Below the table of a moulding machine, a moving plate takes 349 kN from a 180 mm ram standing on its centre and passes it to four tie bars that pull the mould shut. From that centre, the bars stand at ±230 and ±142.5 mm, with M36 ends through the plate, shoulders on top and nuts below; two lifting rods with M20 ends pull up with 18.5 kN each at ±225 mm on the cross axis, and four M16 screws on a 120 mm circle, at 45° to the axes, hold the ram from below. The plate is lowered into a housing 590 x 450 mm inside, past four support pads that reach in to 145 mm in front and behind, 125 to 175 mm to each side, and then travels beside a 70 mm pipe centred 183 mm in front. The pipe bends back under the plate, at a radius of 175 mm on its centre line, and at its lowest the plate's underside is 77 mm below the start of the bend; 300 are needed a year.

The plate is a beam, pushed down in the middle and held at the corners, so thickness matters most. I mill it from C45 plate, 550 x 380 x 90 mm.

- **Stress.** It is highest at a row of ram screws, where two 17.5 mm holes leave 205 mm of width: 174 kN x about 180 mm / (205 x 90²/6) mm³, about 113 N/mm². At 60 mm thick it would be 255.
- **Bays front and rear, 360 mm wide and 70 mm deep.** They clear the pads by 5 mm sideways and the straight pipe by 28 mm. At the bottom of the travel the front bay's lower edge comes much closer to the bend: it is √(112² + 77²) = 136 mm from the bend's centre, and the pipe's inner side is at 175 - 35 = 140 mm, which leaves only 4 mm. Check that gap on each machine before the plate is first driven right down. A full rectangle couldn't be lowered in. The middle keeps 240 mm of depth.
- **Corners of 16 mm radius** in the bays suit a stout cutter and soften the notch.
- **Both faces ground**, so bar shoulders and nuts seat squarely and the four bars share the load.
- **Bar holes of 36.1 mm** place the bars closely. The rods get 21 mm holes, so they find their own line.
- **Two M12 threads on top** take eye bolts, as the plate weighs about 108 kg.

The model, in OpenSCAD:

```openscad
// Lower plate.

$fn = 96;

eps = 0.01;
SIDES = [-1, 1];
CLEAR_16 = 17.5;  // ISO 273

PLATEN_W = 550;
PLATEN_D = 380;
PLATEN_T = 90;
PLATEN_R = 16;
BARS = [for (v = SIDES, u = SIDES) [u * 230, v * 142.5]];
BAR_THREAD = 36;
RAM_SCREWS = [for (k = [0:3]) 120 / 2 * [cos(45 + 90 * k), sin(45 + 90 * k)]];
FASTS = [for (s = SIDES) [s * 225, 0]];
FAST_STUD = 20;
LOWER_BAYS = [for (s = SIDES) [180, s * 120]];  // the bays pass the platen pads and the suction pipe
LOWER_EYES = [for (s = SIDES) [s * 135, 0]];
EYE_D = 12;
EYE_DEPTH = 26;

module rounded(x, y, r) {
    offset(r = r) square([x - 2 * r, y - 2 * r], center = true);
}

module holes(places, d) {
    for (p = places) translate(p) circle(d = d);
}

difference() {
    linear_extrude(PLATEN_T) difference() {
        rounded(PLATEN_W, PLATEN_D, PLATEN_R);
        for (b = LOWER_BAYS)
            translate([0, 1.5 * b.y]) rounded(2 * b.x, abs(b.y), PLATEN_R);
        holes(BARS, BAR_THREAD + 0.1);
        holes(FASTS, FAST_STUD + 1);
        holes(RAM_SCREWS, CLEAR_16);
    }
    translate([0, 0, PLATEN_T - EYE_DEPTH])
        linear_extrude(EYE_DEPTH + eps) holes(LOWER_EYES, EYE_D);
}
```
